- Carries every axis of a wafer prealigner, so that the mechanism can be built and tried on the bench.
- Datum: centre of the underside, x lengthwise, mm.
- Four Ø8 pillars below at (±127, ±65.5), M3 threads in their ends.
- Side plates 142.4 apart, M2.5 screws at x 0, ±102.5.
- Spindle housing: Ø28 spigot at (-63.8, 0), Ø46 flange on top, four M3 at radius 19.5.
- On top: 145 mm rail centred at (55, -20), its screw drive along y -42.
- Below: 55 mm rail centred at (-97.5, -40), drive along y -56; M4 posts at (-43.8, ±26), (-0.8, ±26); circuit board, M3, at (41, ±58), (105, ±58).
- Each screw runs parallel to its rail.
- A lift stage and hose move through it at x below -87, y -26 to 50.
- Also on top: the drive's tail block, M3, at (116, -36), (116, -48); stops, M2.5, at (-26.4, -15), (-26.4, -25), (132.8, 2), (132.8, 12); two home switches, M2, at (-56.05 ± 2.5, 54.2), (103 ± 2.5, 45); cable clamp, M2, at (47, 45), (47, 55).
- Also below: stops, M2.5, at (-133.9, -35), (-133.9, -45), (-61.1, -35), (-61.1, -45); home switch, M2, at (-113 ± 2.5, -67); the spindle's read head, M2, at (-63.8 ± 5, 27).
- Cables pass its long edges at x -92 and 50 (y negative), 72 and 88 (y positive).
- At (22, 0) a key reaches up to the screws of the sensor head and its cap, which ride on the upper rail.
- Drives push with up to 80 N.
- Room: 278 long, corners cut 7.4 x 45°.
- Mass: 0.7 kg at most.
- 150 a year.

Alignment is the deck's real work, so I put it into the machining. The spindle's bore and the pin holes for rails and drives are cut in one set-up. The pin holes go right through, so those for the lower rail can be reamed from the same side. The fitter then only pushes rails and drives against their pins.

The plate is 6061, milled and black anodised. With about 33,700 mm² of area and 6 mm of thickness it weighs 0.55 kg. In steel it would weigh 1.6 kg, more than twice the limit.

At 6 mm, the side plates' M2.5 threads fit in the edges with 1.75 mm of metal above and below. The drives' screw heads can also sink 3.2 mm and still have 2.8 mm under them.

The pillars enter seats 1.5 mm deep, which locate the deck. One end is open from x -85 outward, 84 mm wide, for the lift stage and its hose. The corners are cut back by 8.5 mm to stay inside the room given.

The part in CadQuery (millimetres):

```python
"""Deck."""

import math
import cadquery as cq

UP, DOWN, RIGHT, LEFT, BACK = (0, 0, 1), (0, 0, -1), (1, 0, 0), (-1, 0, 0), (0, 1, 0)
BOTH = (-1, 1)
PITCH = {2.5: 0.45}
CLEARANCE = {3: 3.4}  # ISO 273 medium
COUNTERBORE = {3: 6}
SINK = 3.2  # depth of a counterbore for M3
CORNER_R = 3.5
LEAD_IN = 0.3
DOWEL_D = 2.5
DOWEL_TIGHT = 2.48
LENGTH = 280
WIDTH = 152.4
SCREW_XS = (-102.5, 0, 102.5)
SIDE_T = 5
SIDE_Y = WIDTH / 2 - SIDE_T
EDGE_THREAD = 9
DECK_Z, DECK_T = 94.5, 6
DECK_TOP = DECK_Z + DECK_T
DECK_L, DECK_FACET = 276, 8.5
PILLARS = [(127 * a, 65.5 * b) for a in BOTH for b in BOTH]
PILLAR_D = 8
PILLAR_SEAT = 1.5
SHEET = 1
CHUCK_X = -63.8
HOUSING_D = 28
HOUSING_SCREW_R = 19.5
READER_SCREWS = [(5 * s, 27) for s in BOTH]
POSTS = [(x, 26 * s) for x in (20, 63) for s in BOTH]  # from the spindle's axis
RAIL_W = 9
RAIL_PITCH = 20
RAIL_LOCATOR_END = 8
RUNNER_L = 40
DATUM_SIDE = {"shift": -1, "sensor": 1}  # the ground reference side of rail and runner
STRIKER_REACH = 23
LUG_T, LUG_W = 10, 20  # carries the nut
OVERRUN = 0.3  # a bumper gives this much, and then the carriage meets metal
RAIL_STOP_SCREWS = [(5.6, 5 * s) for s in BOTH]
AXIS_H = 16
DRIVE_W = 18
DRIVE_SCREWS = (10, 24)
DRIVE_LOCATORS, DRIVE_SIDE = (8, 40), {"shift": -1, "sensor": 1}  # the pins that a block's side is pushed against
NUT_NEAREST = {"shift": 50, "sensor": 46}  # at one end of the stroke; at the other, a key reaches the nut's screws
NUT_FLANGE_T = 3
SHIFT = 7.5  # each way
VANE_SCREWS = [(x, 40.9) for x in (5, 10.5)]
VANE_X, VANE_Y = sum(x for x, _ in VANE_SCREWS) / 2, 45.2
SHIFT_X, SHIFT_Y = -97.5, -40  # middle of the rail
SHIFT_SCREW_Y, SHIFT_FLAG_Y = -56, -58
SHIFT_LUG_X = -72
SHIFT_MOTOR_X = SHIFT_LUG_X + NUT_FLANGE_T + SHIFT + NUT_NEAREST["shift"]
LIFT_FACE_X = -123
NOTCH_X, NOTCH_YS, NOTCH_R = -85, (-29, 55), 6  # in the deck
HEAD_X, NECK = 67, 19  # the neck's middle and length
TRAVEL = 52.5  # each way
SENSOR_X, SENSOR_Y = 55, -20  # middle of the rail
SENSOR_SCREW_Y, SENSOR_FLAG_Y = -42, 36
SENSOR_LUG_X = 42
SENSOR_MOTOR_X = SENSOR_LUG_X - NUT_FLANGE_T - TRAVEL - NUT_NEAREST["sensor"]
TAIL_X = 112
TAIL_T = 8
TAIL_SCREW = 6
SERVICE_X, SERVICE_D = 22, 7  # in the deck: the slide brings the screws of cap and head over it in turn
LOOP_YS = (18, 50)  # the head's cable: its moving and its fixed leg
CLAMP_SCREW = 5
STOP_SCREWS = [(3.5, y) for y in (2, 12)]
SWITCH_HOLES = [(2.5 * s, 8.5) for s in BOTH]
BOARD_HOLE_X, BOARD_HOLE_Y = 105, 58
AMPLIFIER_HOLES = [(x, BOARD_HOLE_Y * s) for x in (41, BOARD_HOLE_X) for s in BOTH]
HOME_SOCKET_X = 88
WIRE_NOTCHES = [(-92, -SIDE_Y), (50, -SIDE_Y), (72, SIDE_Y), (HOME_SOCKET_X, SIDE_Y)]
WIRE_NOTCH_W = 10


def at(point, way, x):
    """A place whose z axis points that way."""
    return cq.Location(cq.Plane(origin=point, xDir=x, normal=way))


def pos(x, y, z=0):
    return cq.Location(cq.Vector(x, y, z))


def circle_of(radius, count, start=0):
    return [(radius * math.cos(math.radians(start + 360 * k / count)), radius * math.sin(math.radians(start + 360 * k / count))) for k in range(count)]


def rail_holes(stroke):
    count = int((RUNNER_L + stroke - 10) // RAIL_PITCH) + 1
    return [RAIL_PITCH * (k - (count - 1) / 2) for k in range(count)]


def rail_stops(slide):
    """Places on a rail's frame, x away from the rail. The sensor's far end has the end stop instead."""
    return [cq.Location(cq.Vector(0, 0, 0), cq.Vector(0, 0, 1), angle) * pos(STRIKER_REACH + STROKE[slide] / 2 + OVERRUN, 0)
            for angle in ((180,) if slide == "sensor" else (180, 0))]


def rail_locators(slide):
    """The two pins that a rail's reference side is pushed against."""
    return [(((RUNNER_L + STROKE[slide]) / 2 - RAIL_LOCATOR_END) * s, (RAIL_W + DOWEL_D) / 2 * DATUM_SIDE[slide]) for s in BOTH]


def drive_locators(slide):
    """The two pins that set a drive block parallel to its rail: one set-up reams their holes and the rail's."""
    return [((DRIVE_W + DOWEL_D) / 2 * DRIVE_SIDE[slide], -AXIS_H, z) for z in DRIVE_LOCATORS]


SLIDES = ("shift", "sensor")
STROKE = {"shift": 2 * SHIFT, "sensor": 2 * TRAVEL}
RAIL_AT = {"shift": at((SHIFT_X, SHIFT_Y, DECK_Z), DOWN, RIGHT),
           "sensor": at((SENSOR_X, SENSOR_Y, DECK_TOP), UP, RIGHT)}
DRIVE_AT = {"shift": at((SHIFT_MOTOR_X, SHIFT_SCREW_Y, DECK_Z - AXIS_H), LEFT, BACK),
            "sensor": at((SENSOR_MOTOR_X, SENSOR_SCREW_Y, DECK_TOP + AXIS_H), RIGHT, BACK)}
RAIL_STOP_AT = {slide: [RAIL_AT[slide] * place for place in rail_stops(slide)] for slide in SLIDES}
TAIL_LOCATOR = (TAIL_X + TAIL_T / 2, SENSOR_SCREW_Y + (LUG_W + DOWEL_D) / 2)
FLAG_SPARE = 8.5  # of the sensor's flag, left before its beam at the bumper; the shift axis homes at mid-stroke
SWITCH_AT = {"shift": at((LIFT_FACE_X + LUG_T, SHIFT_FLAG_Y - SHEET / 2, DECK_Z), DOWN, RIGHT),
             "lift": at((CHUCK_X + VANE_X, VANE_Y + SHEET / 2, DECK_TOP), UP, RIGHT),
             "sensor": at((SENSOR_LUG_X + TRAVEL + FLAG_SPARE, SENSOR_FLAG_Y + SHEET / 2, DECK_TOP), UP, RIGHT)}
STOP_AT = pos(HEAD_X + NECK / 2 + TRAVEL + OVERRUN, 0, DECK_TOP)
CLAMP_AT = pos(SENSOR_LUG_X + LUG_T / 2, LOOP_YS[1], DECK_TOP)
CLAMP_SCREWS = [(0, CLAMP_SCREW * s) for s in BOTH]


def plan(place, points):
    """Where points of a placed piece lie in the product's x and y."""
    return [(place * pos(*point)).toTuple()[0][:2] for point in points]


def counterbore_below(deck, points):
    """Clearance holes for M3 with their heads sunk into the underside."""
    sinks = cq.Workplane("XY").pushPoints(points).circle(COUNTERBORE[3] / 2).extrude(SINK)
    return deck.pushPoints(points).hole(CLEARANCE[3]).cut(sinks)


# the workplane stays on the deck's top
deck = (
    cq.Workplane("XY", origin=(0, 0, DECK_T))
    .rect(DECK_L, 2 * SIDE_Y)
    .extrude(-DECK_T)
    .edges("|Z")
    .chamfer(DECK_FACET)
)

# pillar seats with their lead-in
seats = cq.Workplane("XY").pushPoints(PILLARS).circle(PILLAR_D / 2).extrude(PILLAR_SEAT)
deck = deck.cut(seats).faces("<Z").edges("%CIRCLE").chamfer(LEAD_IN)
deck = deck.pushPoints(PILLARS).cboreHole(CLEARANCE[3], COUNTERBORE[3], SINK)

# the lift stage and its hose pass here
notch = (
    cq.Workplane("XY")
    .center(-LENGTH / 2, sum(NOTCH_YS) / 2)
    .rect(LENGTH + 2 * NOTCH_X, NOTCH_YS[1] - NOTCH_YS[0])
    .extrude(DECK_T)
    .edges("|Z")
    .fillet(NOTCH_R)
)
wire_notches = (
    cq.Workplane("XY")
    .pushPoints(WIRE_NOTCHES)
    .rect(WIRE_NOTCH_W, 2 * WIRE_NOTCH_W)
    .extrude(DECK_T)
    .edges("|Z")
    .fillet(CORNER_R)
)
deck = deck.cut(notch).cut(wire_notches)

# the housing's seat with its lead-in
deck = deck.pushPoints([(CHUCK_X, 0)]).cskHole(HOUSING_D, HOUSING_D + 2 * LEAD_IN, 90)

# blind threads in the long edges; the core hole goes three pitches deeper
for s in BOTH:
    edge = cq.Workplane("XZ", origin=(0, SIDE_Y * s, DECK_T / 2))
    for d, depth in ((2.5, EDGE_THREAD), (2.5 - PITCH[2.5], EDGE_THREAD + 3 * PITCH[2.5])):
        deck = deck.cut(edge.pushPoints([(x, 0) for x in SCREW_XS]).circle(d / 2).extrude(depth * s))

for slide in SLIDES:
    deck = deck.pushPoints(plan(RAIL_AT[slide], [(x, 0) for x in rail_holes(STROKE[slide])])).hole(3)
    deck = deck.pushPoints(plan(RAIL_AT[slide], rail_locators(slide)) + plan(DRIVE_AT[slide], drive_locators(slide))).hole(DOWEL_TIGHT)
    for place in RAIL_STOP_AT[slide]:
        deck = deck.pushPoints(plan(place, RAIL_STOP_SCREWS)).hole(2.5)

drive_screws = [(0, 0, a) for a in DRIVE_SCREWS]
deck = deck.pushPoints(plan(DRIVE_AT["shift"], drive_screws)).cboreHole(CLEARANCE[3], COUNTERBORE[3], SINK)
deck = counterbore_below(deck, plan(DRIVE_AT["sensor"], drive_screws))
deck = counterbore_below(deck, [(TAIL_X + TAIL_T / 2, SENSOR_SCREW_Y + TAIL_SCREW * s) for s in BOTH])
deck = deck.pushPoints([TAIL_LOCATOR]).hole(DOWEL_TIGHT)

deck = deck.pushPoints(plan(pos(CHUCK_X, 0), circle_of(HOUSING_SCREW_R, 4, 45)) + AMPLIFIER_HOLES).hole(3)
deck = deck.pushPoints(plan(pos(CHUCK_X, 0), POSTS)).hole(4)
deck = deck.pushPoints(plan(STOP_AT, STOP_SCREWS)).hole(2.5)
deck = deck.pushPoints([(SERVICE_X, 0)]).hole(SERVICE_D)
for place in SWITCH_AT.values():
    deck = deck.pushPoints(plan(place, SWITCH_HOLES)).hole(2)
deck = deck.pushPoints(plan(CLAMP_AT, CLAMP_SCREWS) + plan(pos(CHUCK_X, 0), READER_SCREWS)).hole(2)

result = deck
```
